Inside a robot's wrist a 12 mm cross shaft carries a mitre gear at one end and a belt pulley at the other. This part holds the shaft's bearings and goes into the wrist's side as a unit. Distances run from the wrist's middle plane.

- Wrist side: 72 mm bore, face at 97, three M5 threads on a 90 mm circle.
- Mitre gear: the end of its hub at 52, on a collar 16.4 mm across that stands out 1.5 mm and touches only the bearing's inner ring. Its mesh is adjusted, so the part needs about 0.1 mm of play in the bore.
- Pulley: hub starts at 132, with a 0.5 mm shim before it; the belt's middle is at 150 and pulls with about 800 N.
- Bearings: two of 12 × 28 × 8. Seal: 12 × 24 × 7.
- 2,080 rpm. Fluid grease on the gear's side, dry belt on the other.
- 300 a year.

The belt pulls on the shaft outside the wrist, so the outer bearing has to follow it. A 40 mm nose carries that bearing out to 131.5, right under the pulley. The overhang to the belt's middle is then 22.5 mm, and 800 N bends the 12 mm shaft by about 106 MPa. With the bearing back at the flange it would be some 240.

The inner bearing sits at the other end, from 52 to 60, close behind the mitre gear. Between them the bore is 24 mm, which also seats the seal that keeps grease off the belt.

Every surface is round, so the part is turned from C45 and then drilled. The body is 71.88 mm, which gives 0.12 mm of play for setting the mesh. A flange 104 mm across and 6 thick takes three M5 screws and, with flange sealant under it, closes the wrist's bore. The nose keeps 6 mm of wall round its bearing.

CAD program (build123d, mm):

```python
"""Long cartridge."""

import math
from collections import namedtuple
from functools import cache
from build123d import *

Gear = namedtuple("Gear", "module teeth shift", defaults=(0,))
Mitre = namedtuple("Mitre", "gear face hub back")  # back: from the apex to the end of the hub


def polar(radius, angle, centre=(0, 0)):
    return centre[0] + radius * math.cos(math.radians(angle)), centre[1] + radius * math.sin(math.radians(angle))


def ring(circle, count, start=0, centre=(0, 0)):
    """The places on a bolt circle."""
    return [polar(circle / 2, start + 360 * k / count, centre) for k in range(count)]


def thinning(gear):
    """How thin a gear's teeth are hobbed: room for the quench to grow it, and to draw it out of round."""
    return round(2 * math.tan(math.radians(20)) * (QUENCH_GROWTH * gear.module * gear.teeth / 2 + QUENCH_RUNOUT), 2)


def tip(gear):
    return gear.module * (gear.teeth + 2 + 2 * gear.shift)


STOCK = 3
LEAD_IN = 0.8
CLEARANCE = {3: 3.4, 4: 4.5, 5: 5.5, 6: 6.6, 8: 9, 10: 11, 12: 13.5, 16: 17.5, 20: 22}
HEAD_ROOM = {5: 9.5, 6: 11, 8: 14.5, 10: 17, 12: 20, 16: 26}
TIGHT = 0.02
SHIM = 0.5  # between the outer bearing and the pulley's hub
PILOT_PLAY = 0.12  # of a spigot in its seat: room to set the backlash
QUENCH_GROWTH = 0.001
QUENCH_RUNOUT = 0.07
BIG_MITRE = Mitre(Gear(2.5, 26), 12, 46, 52)
PULLEY_HUB = 8
PULLEY_L = 28
HUB_TAPER = 0.1
CROSS_BORE = 72
CHEEK_OUT = 97
BELT_Z = 150
CARTRIDGE_CIRCLE = 90
UP = (0, 0, 1)


def band(circles, inset=0):
    """The outline of a band laid anticlockwise round circles (x, y, r). One with a negative r presses on it from outside."""
    pairs = list(zip(circles, [*circles[1:], circles[0]]))
    normals = [math.degrees(math.atan2(b[1] - a[1], b[0] - a[0]) - math.acos((a[2] - b[2]) / math.dist(a[:2], b[:2]))) for a, b in pairs]
    with BuildSketch() as outline:
        with BuildLine():
            for k, (a, b) in enumerate(pairs):
                outside = a[2] < 0
                CenterArc(a[:2], abs(a[2] - inset), normals[k - 1] + 180 * outside, (normals[k] - normals[k - 1]) % 360 - 360 * outside)
                Line(polar(a[2] - inset, normals[k], a), polar(b[2] - inset, normals[k], b))
        make_face()
    return outline.face()


def block(lo, hi):
    return Solid.make_box(*(b - a for a, b in zip(lo, hi)), Plane(lo))


def rod(at, way, d, length):
    return Solid.make_cylinder(d / 2, length, Plane(at, z_dir=way))


def spun(points):
    """A solid of revolution about z through points (r, z)."""
    with BuildPart() as solid:
        with BuildSketch(Plane.XZ):
            Polygon(*points, align=None)
        revolve(axis=Axis.Z)
    return solid.part


def contour(steps, hollow=False):
    """Points (r, z) along steps (z, (d, to z), (d, to z), ...), with a chamfer on each edge. A step (d, to z, d there) is a cone."""
    z, points, sign = steps[0], [], -1 if hollow else 1
    sizes = [(step[0] / 2, (step[2] if len(step) > 2 else step[0]) / 2) for step in steps[1:]]
    for k, ((r0, r1), step) in enumerate(zip(sizes, steps[1:])):
        drops = [sign * (r0 - sizes[k - 1][1]) if k else 9, sign * (r1 - sizes[k + 1][0]) if k + 1 < len(sizes) else 9]
        c0, c1 = (min(0.5 if r0 < 30 else 1, (step[1] - z) / 4) if r0 == r1 > 0 and drop > 1.2 else 0 for drop in drops)
        points += [(r0 - sign * c0, z), (r0, z + c0), (r1, step[1] - c1), (r1 - sign * c1, step[1])]
        z = step[1]
    return [p for k, p in enumerate(points) if not k or p != points[k - 1]]


def section(outside, inside=None, blend=None):
    """Half the section of a turned piece. blend: r and z of an inside corner, and its radius."""
    bore = contour(inside, True) if inside else [(0, outside[0]), (0, outside[-1][1])]
    with BuildSketch(Plane.XZ) as half:
        Polygon(*contour(outside), *bore[::-1], align=None)
        if blend:
            fillet(half.vertices().sort_by_distance(blend[:2])[0], blend[2])
    return half.sketch


def flank(gear, backlash=None):
    """Points (radius, angle from the tooth's middle) up one involute flank, and the root's radius."""
    m, pressure = gear.module, math.radians(20)
    pitch = m * gear.teeth / 2
    base, root = pitch * math.cos(pressure), pitch - (1.25 - gear.shift) * m
    half = (math.pi / 2 + 2 * gear.shift * math.tan(pressure) - (backlash or thinning(gear)) / m) / gear.teeth + math.tan(pressure) - pressure
    low = max(base, root)
    radii = [low + (tip(gear) / 2 - low) * (k / 4) ** 1.5 for k in range(5)]
    return [(r, math.degrees(half - math.tan(a) + a)) for r in radii for a in [math.acos(min(base / r, 1))]], root


def tooth_outline(gear):
    """One tooth of a spur gear, on x; it runs out beyond root and tip."""
    points, root = flank(gear)
    rise, fall = ([Vector(polar(r, way * a)) for r, a in points] for way in (-1, 1))
    edges = [Edge.make_three_point_arc(*arc) for side in (rise, fall) for arc in ([side[::2]] if gear.teeth >= 40 else [side[:3], side[2:]])]
    feet = [polar(root - gear.module / 2, way * points[0][1]) for way in (-1, 1)]
    for corners in ([rise[0], *feet, fall[0]], [rise[-1], (tip(gear) / 2 + gear.module, 0), fall[-1]]):
        edges += Wire.make_polygon(corners, close=False).edges()
    return Face(Wire(edges))


def cut_teeth(blank, gear, z0, z1):
    """Hobs the blank of the piece being built."""
    tooth = blank & Solid.extrude(Pos(0, 0, z0) * tooth_outline(gear), (0, 0, z1 - z0))
    add(rod((0, 0, z0), UP, tip(gear) + 2, z1 - z0) - rod((0, 0, z0), UP, 2 * flank(gear)[1], z1 - z0), mode=Mode.SUBTRACT)
    with PolarLocations(0, gear.teeth):
        add(tooth)


Cut = namedtuple("Cut", "kind way points sizes")


def on(points, z):
    return [(x, y, z) for x, y, *_ in points]


def screwed(way, points, screw, depth, sink=0):
    """Clearance holes, with the heads sunk so far."""
    return Cut("screw", way, points, (CLEARANCE[screw], depth, HEAD_ROOM.get(screw), sink))


def removed(cut):
    """The metal that a feature takes away."""
    over = 2 * STOCK
    if cut.kind in ("face", "wall"):
        return [block(*cut.sizes)]
    if cut.kind == "flat":
        return [Plane(p, x_dir=(*p[:2], 0), z_dir=UP) * block((0, -30, -cut.sizes[0]), (over, 30, over)) for p in cut.points]
    if cut.kind == "rim":
        swept = band([(x, y, r) for (x, y, _), r in zip(cut.points, cut.sizes)], -25)
        return [Solid.extrude(Pos(0, 0, cut.points[0][2]) * swept, Vector(cut.way) * over)]
    if cut.kind == "slot":
        plane = Plane(cut.points[0], z_dir=cut.way)
        ends = [plane.to_local_coords(Vector(p)) for p in cut.points]
        with BuildSketch(plane.offset(over)) as slot:
            if len(ends) == 2:
                SlotCenterPoint((ends[0] + ends[1]) / 2, ends[1], cut.sizes[0])
            else:
                SlotArc(Edge.make_three_point_arc(*ends), cut.sizes[0])
        return [Solid.extrude(slot.sketch.face(), Vector(cut.way) * -(cut.sizes[1] + over))]
    if cut.kind == "annulus":
        inner, outer = (d / 2 for d in cut.sizes)
        return [Plane(p, z_dir=cut.way) * spun([(inner, 0), (outer, 0), (outer, 2 * over), (inner, 2 * over)]) for p in cut.points]
    point = lambda d, depth: [(d / 2, -depth), (0, -depth - 0.3 * d)]
    if cut.kind in ("seat", "pocket"):
        side, z = [], over
        for d, depth in cut.sizes[1:]:
            lead = cut.kind == "seat" and depth > 0 <= z and not any(p[1] < 0 for p in side)
            side += [(d / 2 + LEAD_IN, 0), (d / 2, -LEAD_IN)] if lead else [(d / 2, z)]
            side.append((d / 2, z := -depth))
        side.append((0, z))
    elif cut.kind == "cone":
        _, mouth, end, depth = cut.sizes
        side = [(mouth / 2 + LEAD_IN, 0), ((mouth - HUB_TAPER * LEAD_IN) / 2, -LEAD_IN), (end / 2, -depth), (0, -depth)]
    elif cut.kind == "groove":
        _, d, depth, width = cut.sizes
        side = [(d / 2, -depth + width), (d / 2, -depth), (0, -depth)]
    elif cut.kind == "tap":
        d, depth, pitch = cut.sizes
        side = [(d / 2, over), (d / 2, -depth), (tap_drill(d, pitch) / 2, -depth), *point(tap_drill(d, pitch), depth + 2.5 * pitch)]
    elif cut.kind == "ream":
        d, depth = cut.sizes
        side = [(d / 2, over), (d / 2, -depth), (ream_drill(d) / 2, -depth), *point(ream_drill(d), depth + 1)]
    elif cut.kind == "screw" and cut.sizes[3]:
        d, depth, head, sink = cut.sizes
        side = [(head / 2, over), (head / 2, -sink), (d / 2, -sink), *point(d, depth)]
    else:
        side = [(cut.sizes[0] / 2, over), *point(*cut.sizes[:2])]
    tool = spun([(0, side[0][1]), *side])
    return [Plane(p, z_dir=cut.way) * tool for p in cut.points]


def tap_drill(d, pitch):
    return round(d - pitch + 0.01, 1) if d - pitch <= 13 else d - pitch


def ream_drill(d):
    return round(d) - (0.2 if d <= 13 else 0.5)


def machine(cuts):
    """Takes the features out of the piece being built."""
    if cuts:
        add([solid for cut in cuts for solid in removed(cut)], mode=Mode.SUBTRACT)


def cut_keyway(bore, key, z0, z1):
    """DIN 6885 keyway in a hub, toward x."""
    add(block((0, -key[0] / 2, z0), (keyway_top(bore, key), key[0] / 2, z1)), mode=Mode.SUBTRACT)


def key_depth(key):
    return {4: 2.5, 5: 3, 6: 3.5, 7: 4, 8: 5, 9: 5.5, 12: 7.5, 14: 9}[key[1]]


def keyway_top(bore, key):
    return bore / 2 - key_depth(key) + key[1] + 0.3


Turned = namedtuple("Turned", "outside inside cuts teeth keyway blend", defaults=(None, (), None, None, None))  # teeth: gear, from, to; keyway: bore, key


def turned(plan):
    with BuildPart() as piece:
        blank = revolve(section(plan.outside, plan.inside, plan.blend), Axis.Z)
        machine(plan.cuts)
        if plan.keyway:
            cut_keyway(*plan.keyway, plan.outside[0], plan.outside[-1][1])
        if plan.teeth:
            cut_teeth(blank, *plan.teeth)
    return piece.part


CARTRIDGE_SCREWS = ring(CARTRIDGE_CIRCLE, 3, 180)
PULLEY_FROM = BELT_Z - (PULLEY_L + PULLEY_HUB) / 2  # where the cross shaft's pulley has the end of its hub
BELT_SEAL = (12, 24, 7)
CARTRIDGE_T = 6  # of its flange
LONG_NOSE = PULLEY_FROM - SHIM  # the right cartridge carries its outer bearing close under the pulley
LONG_CARTRIDGE_PLAN = Turned((BIG_MITRE.back, (CROSS_BORE - PILOT_PLAY, CHEEK_OUT), (104, CHEEK_OUT + CARTRIDGE_T), (40, LONG_NOSE)), (BIG_MITRE.back, (28 - TIGHT, 60), (BELT_SEAL[1], LONG_NOSE - 8), (28 - TIGHT, LONG_NOSE)),
                             [screwed(UP, on(CARTRIDGE_SCREWS, CHEEK_OUT + CARTRIDGE_T), 5, CARTRIDGE_T + 1)])


@cache
def make_long_cartridge():
    return turned(LONG_CARTRIDGE_PLAN)


result = make_long_cartridge()
```
